- The hub of a swinging wheel beam on a small indoor cart: it joins the beam to two plain bushes on a fixed 16 mm pin.
- Datum: the beam's inner face. The beam is 20 thick with a 30 bore.
- Bushes: 22 outside, 17 long under a flange 29 across and 3 thick, one pressed in from each end.
- The pin's cheeks stand 3.1 inboard and 63.1 outboard of the datum, and the flanges run against them with 0.2 play in all.
- A plate lies 25 below the pin's axis.
- Upward loads on the beam: 0.8 kN at 55 outboard, 1.5 kN at 5 inboard. It swings 2.7° each way.
- 200 needed a year.

The two wheel loads push up on either side of the pin's middle, and their difference tilts the beam with 1.5 × 35 − 0.8 × 25, about 33 N m. The 20 mm beam alone is a poor hold for that. A 60 mm tube fills the cheeks' gap less the flanges and sets the bushes' middles 43 mm apart, so the tilt adds 0.76 kN to one and takes it off the other. The worse bush sees about 1.9 kN, or 7 MPa on 16 × 17 mm.

I turn it from C45. One end is a 20 mm long seat, 0.05 mm over the beam's 30 mm bore for a press fit. The rest is 34 mm across, so a 2 mm shoulder stops it square against the beam. The 22 mm bore runs straight through. Pressing the seat into the beam closes it there by nearly 0.03 mm, more than the 0.021 mm that H7 allows for the bushes. So I turn it 0.2 mm under size in the same holding as the seat, and ream it to 22 H7 in one pass once the tube is in the beam, which keeps both bushes in line. Lead-ins of 0.5 mm start the presses.

CAD program (FreeCAD, mm):

```python
"""Pivot tube. Pressed into the rocker up to its shoulder; it holds the two bushes well apart."""

import FreeCAD as App
import Part
from FreeCAD import Vector

LEAD = 0.5  # lead-in chamfer
TUBE_TIGHT = 0.05
ROCKER_T = 20
BUSH_D = 22
TUBE_D, TUBE_SEAT, TUBE_L = 34, 30, 60


def outline(points):
    pts = [Vector(x, 0, z) for x, z in points]
    return Part.Face(Part.makePolygon(pts + [pts[0]]))


bore, seat, out = BUSH_D / 2, (TUBE_SEAT + TUBE_TIGHT) / 2, TUBE_D / 2
result = outline([(bore + LEAD, 0), (seat - LEAD, 0), (seat, LEAD), (seat, ROCKER_T), (out, ROCKER_T), (out, TUBE_L), (bore + LEAD, TUBE_L), (bore, TUBE_L - LEAD), (bore, LEAD)]).revolve(Vector(0, 0, 0), Vector(0, 0, 1), 360)

Part.show(result)
```
